Stowed in a drone's belly is a landing bag, 3 litres of cloth that a fan fills from above; this part is the box round it. The belly opening is 250 x 300 mm, from 380 to 80 mm behind the body's datum, in a shell whose inner face lies 171 mm below the wing's chord plane at the rear edge and 190 mm at the front one, on the centreline. In the middle of the front edge the shell is notched for the hinge, 90 mm wide and 30 mm further forward. Above, a floor closes the room at +50 mm, with the bag's inlet fixed under it. A door lands flush in the opening, hinges at the front edge on a 4 mm pin and is pushed open through 180 degrees by the filling bag. Its latch servo, 42 x 20 x 38 mm, sits above the rear edge, from 392 to 372 mm behind the datum, on a carrier plate of 98 x 58 mm, held by four M3 screws 84 x 34 mm apart, and must come out through the bay. Yearly need: 40.

The servo decides the rear wall. Once the body is closed nobody can reach behind it, so the wall has a window of 68 x 51 mm that passes servo and latch tongue. Four bosses with holes for M3 inserts take the carrier plate from inside the bay.

The box has no top: the floor above closes it, and the bag's inlet must reach the cloth. Its walls are 2 mm thick and stop 3 mm below that floor. Inside it measures 226 x 276 mm, generous for 3 litres of cloth, so the bag can be folded loosely and leaves without jamming.

A 3 mm flange follows the belly. It gives 12 mm of bond outside the opening, 9 to 10 mm round the hinge's notch, and a 12 mm landing for the door inside. The hinge knuckle and a rest for the open door are part of the same PA12 print.

CAD program (CadQuery, mm):

```python
"""Airbag bay."""

import math
import cadquery as cq

SEAM = 0.09  # half the bond line between an upper and a lower skin
BOND = 0.1  # bond line round ribs, frames and coamings
BODY = ((-700, 150, 250, 60), (-560, 168, 260, 116), (-400, 183, 267, 168), (-200, 190, 270, 190), (200, 190, 270, 190), (450, 184, 252, 160), (700, 165, 205, 84), (960, 125, 135, 52))
FULL = 0.8  # belly: 0 is an ellipse, 1 a rectangle
LATCH_SERVO = (42, 20, 38, 11, 6.5)
OUTPUT_ROOT = 4
BAG_BAY = (-380, -80, 250)
BAG_BAY_TOP_Z = 47
CORNER = 14
LANDING = 12
COAMING = 3
BAY_WALL = 2
DOOR_AXIS = (6, 10.5)
KNUCKLE_R = 5
KNUCKLE_HALF = 26
DOOR_PIN_D = 4
HINGE_BLOCK = (84, 28)
TONGUE_DEEP = 12
LATCH_WINDOW = (68, 51)
LATCH_PLATE_SCREWS = (42, 17)


def fair(rows, s):
    """The rows' values at s, on smooth curves that never overshoot them and run on straight past the ends."""
    k = min(max(sum(row[0] <= s for row in rows) - 1, 0), len(rows) - 2)
    step = rows[k + 1][0] - rows[k][0]
    t = min(max((s - rows[k][0]) / step, 0), 1)
    past = s - rows[k][0] - t * step
    values = []
    for i in range(1, len(rows[0])):
        rates = [(b[i] - a[i]) / (b[0] - a[0]) for a, b in zip(rows, rows[1:])]
        slopes = [rates[0], *(2 * p * q / (p + q) if p * q > 0 else 0 for p, q in zip(rates, rates[1:])), rates[-1]]
        a, b, p, q = rows[k][i], rows[k + 1][i], slopes[k], slopes[k + 1]
        values.append((1 + 2 * t) * (1 - t) ** 2 * a + t * (1 - t) ** 2 * step * p + t * t * (3 - 2 * t) * b + t * t * (t - 1) * step * q + past * (p if past < 0 else q))
    return values


def spread(start, end, count):
    return [start + (end - start) * k / (count - 1) for k in range(count)]


def squircle(angle, full):
    """A point of the unit outline between a circle (full 0) and a square (full 1)."""
    r = math.sqrt(2 / (1 + math.sqrt(1 - full * math.sin(2 * angle) ** 2)))
    return r * math.cos(angle), r * math.sin(angle)


def hull(y, t):
    """The inner face of the belly's shell; t runs from its left side to its right."""
    half, _, belly = fair(BODY, y)
    across, high = squircle(math.pi * (1 - t), FULL)
    return cq.Vector(half * across, y, -(SEAM + high * belly))


def hull_height(y):
    """Height of the belly on the centreline."""
    return -(SEAM + fair(BODY, y)[2])


def outward(y, t):
    return (hull(y + 0.01, t) - hull(y - 0.01, t)).cross(hull(y, t + 1e-4) - hull(y, t - 1e-4)).normalized()


def line_of(y, out):
    """Points of the section at y, standing out from the surface by that much."""
    points = []
    for t in spread(0.19, 0.81, 21):
        normal = outward(y, t)
        flat = cq.Vector(normal.x, 0, normal.z)
        points.append(hull(y, t) + flat * (out / flat.dot(flat)))
    return points


def curve(points):
    return cq.Edge.makeSpline(points, parameters=list(range(len(points))))


def layer(low, high):
    """A patch of the body's skin round the bay, between two distances from it."""
    sections = []
    for y in spread(BAG_BAY[0] - 50, BAG_BAY[1] + 50, 24):
        inner, outer = line_of(y, low), line_of(y, high)
        sections.append(
            cq.Wire.assembleEdges(
                [
                    curve(outer),
                    cq.Edge.makeLine(outer[-1], inner[-1]),
                    curve(inner),
                    cq.Edge.makeLine(inner[0], outer[0]),
                ]
            )
        )
    return cq.Workplane(obj=cq.Solid.makeLoft(sections))


def rounded(width, length, radius, y, bottom, top):
    """An upright block with rounded corners."""
    return (
        cq.Workplane("XY", origin=(0, y, bottom))
        .rect(width, length)
        .extrude(top - bottom)
        .edges("|Z")
        .fillet(radius)
    )


def opening(grow, bottom, top):
    rear, front, width = BAG_BAY
    return rounded(width + 2 * grow, front - rear + 2 * grow, max(CORNER + grow, 4), (rear + front) / 2, bottom, top)


# In the belly the hinge is at the front edge
latched, hinged = BAG_BAY[:2]
axis_y = hinged + DOOR_AXIS[0]
axis_z = hull_height(hinged) - DOOR_AXIS[1]

# The walls of the bay
walls = opening(BAY_WALL - LANDING, hull_height(0) - 5, BAG_BAY_TOP_Z).cut(layer(-1, 50))

# The flange that the door lands on
flange = opening(LANDING, -400, 400).union(
    rounded(HINGE_BLOCK[0] + 24, 2 * HINGE_BLOCK[1] + 24, 8, hinged, -400, 400)
)

# The fixed half of the hinge
block = (
    cq.Workplane("XY", origin=(0, hinged + HINGE_BLOCK[1] / 2, axis_z + KNUCKLE_R + 0.4 + 10))
    .box(*HINGE_BLOCK, 20)
    .cut(layer(-40, -1))
)
rest = cq.Workplane("XY", origin=(0, axis_y + 15, axis_z + KNUCKLE_R + 1)).box(HINGE_BLOCK[0], 13, 2)  # the open door rests here
foot = cq.Workplane("XY", origin=(0, axis_y, axis_z + 3)).box(2 * KNUCKLE_HALF, 2 * KNUCKLE_R, 6)
hinge_line = cq.Workplane("YZ", origin=(0, axis_y, axis_z))
knuckle = hinge_line.circle(KNUCKLE_R).extrude(KNUCKLE_HALF, both=True)
pin = hinge_line.circle(DOOR_PIN_D / 2 + BOND / 2).extrude(KNUCKLE_HALF, both=True)

frame = (
    layer(-BOND - COAMING, -BOND)
    .intersect(flange)
    .union(walls)
    .union(block)
    .cut(opening(-LANDING, BAG_BAY_TOP_Z + 1 - 260, BAG_BAY_TOP_Z + 1))
    .union(rest)
    .union(foot)
    .union(knuckle)
    .cut(pin)
)

latch_z = hull_height(latched) + TONGUE_DEEP + OUTPUT_ROOT  # the latch servo's output face
LATCH_WALL = cq.Plane(
    origin=(0, latched + LANDING, latch_z + LATCH_SERVO[2] + 2 - LATCH_WINDOW[1] / 2),
    xDir=(1, 0, 0),
    normal=(0, 1, 0),
)
window = cq.Workplane(LATCH_WALL).box(*LATCH_WINDOW, 2 * BAY_WALL + 1)  # servo and tongue pass through this window
screws = cq.Workplane(LATCH_WALL).rarray(2 * LATCH_PLATE_SCREWS[0], 2 * LATCH_PLATE_SCREWS[1], 2, 2)

bay = (
    frame.cut(window)
    .union(screws.circle(4.5).extrude(-8))
    .cut(screws.circle(2).extrude(10, both=True))
)

result = bay
```
